- Holds a pressure sensor under the belly of a swimming robot and leads its cable into the dry cabin.
- Datum: the flat pad on the belly; up is into the hull.
- Hole through the pad: 10.4 mm. Round it, in the pad, is an O-ring groove 15.4 mm across and 1.5 mm deep, with a ring of 10.5 × 2.
- An M10 × 1 nut, 3 mm thick, is trapped in the hull from 5.8 to 8.8 mm above the pad. It cannot turn.
- The sensor is a potted cell, 11.9 mm across and 5 mm high, with a 3 mm port that stands out 2 mm further on the water side. It must face the water and be guarded from knocks. Its lead is 1 mm thick.
- The housing is taken off by hand, because the cabin is leak-tested through this hole.
- Pool water to 1.2 m.
- Five a year.

The nut is trapped, so the housing itself has to be turned, with wet fingers. Its body is 17 mm across and 14 mm long, with a straight knurl of 36 shallow flutes for grip.

The same 17 mm covers the 15.4 mm O-ring groove. Even at the bottom of the 0.2 mm flutes, 0.6 mm of shoulder still bears on the pad outside the groove.

The M10 × 1 stud is 10 mm long and stands 1.2 mm past the nut. Its thread starts 2 mm above the shoulder, well below the nut. A 5 mm bore carries the lead.

The cell is glued into a 12 mm bore, 9 mm deep. Its face lies 4 mm inside the rim and the tip of its port 2 mm, so the rim takes the knocks.

Everything is round, so it is turned from bar. Stainless 316 stands in pool water without paint, which fingers would wear off.

CAD program (CadQuery, mm):

```python
"""Depth sensor housing. The shoulder seats on z = 0; the stud is M10 x 1."""

import cadquery as cq

DEPTH_D = 17
DEPTH_H = 14
DEPTH_THREAD = 10
DEPTH_STUD = 10
FLUTES, FLUTE_D, FLUTE_DEPTH = 36, 2.5, 0.2  # the housing's straight knurl
CELL_D = 12
CELL_FLOOR = -5
DEPTH_BORE = 5
DEPTH_CHAMFER = 0.7
EDGE = 0.4  # chamfers and lead-ins

r, stud = DEPTH_D / 2, DEPTH_THREAD / 2
housing = (
    cq.Workplane("XZ")
    .polyline([
        (CELL_D / 2 + EDGE, -DEPTH_H),
        (r - DEPTH_CHAMFER, -DEPTH_H),
        (r, -DEPTH_H + DEPTH_CHAMFER),
        (r, 0),
        (stud, 0),
        (stud, DEPTH_STUD - DEPTH_CHAMFER),
        (stud - DEPTH_CHAMFER, DEPTH_STUD),
        (DEPTH_BORE / 2, DEPTH_STUD),
        (DEPTH_BORE / 2, CELL_FLOOR),
        (CELL_D / 2, CELL_FLOOR),
        (CELL_D / 2, -DEPTH_H + EDGE),
    ])
    .close()
    .revolve(360, (0, 0, 0), (0, 1, 0))
)

flute = (
    cq.Workplane("XY")
    .center((DEPTH_D + FLUTE_D) / 2 - FLUTE_DEPTH, 0)
    .circle(FLUTE_D / 2)
    .extrude(-DEPTH_H)
)
for k in range(FLUTES):
    housing = housing.cut(flute.rotate((0, 0, 0), (0, 0, 1), 5 + 360 * k / FLUTES))

result = housing
```
